Between a servo motor's housing and its power socket sits an enclosure in which four 1 mm² leads are looped and soldered; it must keep out dust and water jets. From its centre on the housing's flat top, a lead grommet with a 12 mm lip lies 8 mm to the rear, an earth screw 3.5 mm to the front with a lug reaching 11.7 mm forward, and two M4 threads 11.5 mm to either side; the flat is 39 mm wide, and a 1.5 mm nitrile sheet seals it. The socket on top has a 38 mm square flange, M3 screws 30 mm apart, solder cups 7 mm below the flange and a 1 mm gasket, and it must lift off for soldering. We need 20,000 a year.

The leads need looping room below the solder cups, so the block stands 24.8 mm high, which leaves 17.8 mm under them. It is die-cast in A380 and opens towards the top.

- A 27 x 14 mm window in the 4 mm floor, shifted 1 mm rearward, clears both the grommet and the earth lug.
- The two M4 screws go in from inside, through the open top, so the socket covers them.
- A 32 mm square foot stands on the housing. Round it the base is milled back 1.2 mm, which squeezes the 1.5 mm gasket by 20% and gives an earth contact.
- Four corner bosses take M3 threads 6.8 mm deep.
- The top is cut 0.8 mm down round four 5.2 mm lands, so the socket also stops on metal and its 1 mm gasket is not crushed.

CAD program (CadQuery, mm):

```python
"""Connector block."""

import cadquery as cq

FRAME = 110
STOCK = 0.6  # on the machined faces of the die castings
DRAFT = 1
CORE_DRAFT = 3
TAP_DRILL = {3: 2.5, 4: 3.3, 5: 4.2, 6: 5}
CLEAR = {3: 3.4, 4: 4.5, 5: 5.5}
GASKET_GAP = 1.2
HOUSING_HALF = 54.5
BLOCK, BLOCK_TOP, BLOCK_ROUND = 40, 78.5, 2.5
BLOCK_WALL, BLOCK_FLOOR, BLOCK_BOSS_D, BLOCK_SCREW_Y = 3, 4, 8, 11.5
BLOCK_FOOT, BLOCK_FOOT_ROUND = 32, 2  # stands on the housing, inside the gasket
WINDOW, WINDOW_SHIFT = (27, 14), 1
SOCKET = 38
SOCKET_HOLES = 30
SOCKET_GAP = 0.8
BLOCK_H = BLOCK_TOP + SOCKET_GAP - HOUSING_HALF
SOCKET_LAND_D = 5.2  # bare metal round each screw, which also earths the shell


def rounded(width, height, radius):
    """A rectangle with rounded corners."""
    return cq.Sketch().rect(width, height).vertices().fillet(radius).reset()


def tapped(size, depth, drilled):
    """What a hole takes out, from z = 0 down: a chamfered mouth, the thread or reamed part, and the drilled core below."""
    r, core, mouth = size / 2, TAP_DRILL[size] / 2, 0.3
    return (
        cq.Workplane("XZ")
        .polyline([(0, 0), (r + mouth, 0), (r, -mouth), (r, -depth), (core, -depth), (core, -drilled), (0, -drilled)])
        .close()
        .revolve(360, (0, 0), (0, 1))
    )


def socket_seat():
    """What is milled out under a socket's flange: the gasket's room, round four lands."""
    return (
        cq.Workplane("XY", origin=(0, 0, BLOCK_H - SOCKET_GAP))
        .rect(2 * SOCKET, 2 * SOCKET)
        .pushPoints(SOCKET_CORNERS)
        .circle(SOCKET_LAND_D / 2)
        .extrude(SOCKET_GAP)
    )


def facing_down(z, x=0):
    """A workplane at z that looks down."""
    return cq.Workplane(cq.Plane(origin=(x, 0, z), xDir=(1, 0, 0), normal=(0, 0, -1)))


SOCKET_CORNERS = [(i * SOCKET_HOLES / 2, j * SOCKET_HOLES / 2) for i, j in ((1, 1), (-1, 1), (-1, -1), (1, -1))]
BLOCK_HOLES = [(0, BLOCK_SCREW_Y), (0, -BLOCK_SCREW_Y)]
SOCKET_THREAD = (3, 6.8, 8.3)


def block_casting():
    """The block as it leaves the die, parted at its top."""
    top = BLOCK_H + STOCK
    body = facing_down(top).placeSketch(rounded(BLOCK, BLOCK, BLOCK_ROUND)).extrude(BLOCK_H + 2 * STOCK, taper=DRAFT)

    # the room is a cross that leaves a screw boss in each corner
    a = BLOCK / 2 - BLOCK_WALL
    b = SOCKET_HOLES / 2 - BLOCK_BOSS_D / 2
    cross = [(a, -b), (a, b), (b, b), (b, a), (-b, a), (-b, b), (-a, b), (-a, -b), (-b, -b), (-b, -a), (b, -a), (b, -b)]
    room = (
        cq.Sketch()
        .polygon([*cross, cross[0]])
        .vertices(">X or <X or >Y or <Y")
        .fillet(1.8)
        .reset()
        .vertices(cq.selectors.BoxSelector((-b - 1, -b - 1, -1), (b + 1, b + 1, 1)))
        .fillet(BLOCK_BOSS_D / 2)
        .reset()
    )
    body = body.cut(facing_down(top).placeSketch(room).extrude(top - BLOCK_FLOOR, taper=2 * DRAFT))
    body = body.edges().filter(lambda e: abs(e.Center().z - BLOCK_FLOOR) < 0.01).fillet(0.6)

    window = (
        facing_down(BLOCK_FLOOR, WINDOW_SHIFT)
        .placeSketch(rounded(WINDOW[0] + 0.4, WINDOW[1] + 0.4, WINDOW[1] / 2 - 1))
        .extrude(BLOCK_FLOOR + STOCK, taper=CORE_DRAFT)
    )
    return body.cut(window)


# machined at the top and the bottom
part = block_casting().intersect(cq.Workplane("XY").box(FRAME, FRAME, BLOCK_H, centered=(True, True, False)))

foot = cq.Workplane("XY").placeSketch(rounded(BLOCK_FOOT, BLOCK_FOOT, BLOCK_FOOT_ROUND)).extrude(GASKET_GAP)
part = part.cut(cq.Workplane("XY").rect(FRAME, FRAME).extrude(GASKET_GAP).cut(foot))

part = part.cut(cq.Workplane("XY").pushPoints(BLOCK_HOLES).circle(CLEAR[4] / 2).extrude(BLOCK_FLOOR))
part = part.cut(socket_seat())
for x, y in SOCKET_CORNERS:
    part = part.cut(tapped(*SOCKET_THREAD).translate((x, y, BLOCK_H)))

result = part
```
